The drive shaft of an oil-injected screw compressor leaves its bearing housing through a rubber lip seal. The shaft is unhardened steel, so the lip needs a separate surface to run on. Distances count from the outer face of the drive bearing's inner ring, toward the pulley.

- **Shaft:** 20.01 mm in diameter up to 15 mm, then 19 mm.
- **Seal:** 25 × 35 × 7 mm, standing from 6 to 13 mm, with its lip at 7 to 8 mm. It is pushed on from the pulley end, over the fitted part.
- **Pulley:** its hub face lies at 16 mm. An M8 bolt in the shaft's end pulls it toward the bearing, and the part must pass that force to the inner ring.
- **Tightness:** no oil may creep along the shaft beneath the part.
- **Running:** 5,220 rpm, oil up to 110 °C inside, wood dust outside.
- **Quantity:** 1,500 a year.

The lip rubs at π × 0.025 m × 87 turns/s = 6.8 m/s, with dust on its outer side. A soft track would soon wear into a groove, so the sleeve is bearing steel, turned from tube, hardened to 60 HRC and ground on bore and track. The track is plunge ground, because a spiral grinding mark would pump oil past the lip.

The bore is 20.06 mm. On the 20.01 mm shaft that leaves 0.05 mm for adhesive, which holds the sleeve and closes the leak path under it.

The sleeve is 16 mm long and the shaft's 20 mm seat only 15 mm. The pulley therefore bears on the sleeve and clamps it against the inner ring, and never reaches the shaft's step.

At the pulley end the outside tapers from 25 to 22.5 mm over the last 2.5 mm, the usual lead-in for this size. This spreads the lip as the seal goes on. The free lip of a 25 mm seal can be over 1 mm smaller than its track, so it could catch on a 24 mm edge and be cut or folded back. The taper begins at 13.5 mm, clear of the seal.

The end face keeps π/4 × (22.5² − 20.06²) = 82 mm², and the 6 mm keyway in the pulley's hub takes 6 × 1.2 = 7 mm² of it. An M8 bolt of class 8.8 presses on the other 75 mm² with about 17 kN, or 230 MPa, which the hardened sleeve and the pulley's cast-iron hub both bear.

The model, in CadQuery:

```python
"""Seal sleeve."""

import cadquery as cq

COVER_X = 72
SLEEVE_END = 88
NU204 = (20, 47, 14)
SLEEVE_PLAY = 0.06
SEAL = (25, 35, 7)

stock = 0

length, bore, r, lead = SLEEVE_END - COVER_X, (NU204[0] + SLEEVE_PLAY - stock) / 2, (SEAL[0] + stock) / 2, (2.5 + stock) / 2
result = (
    cq.Workplane("XZ")
    .polyline([(bore, 0), (r, 0), (r, length - 2 * lead), (r - lead, length), (bore, length)])
    .close()
    .revolve(360, (0, 0), (0, 1))
)
```
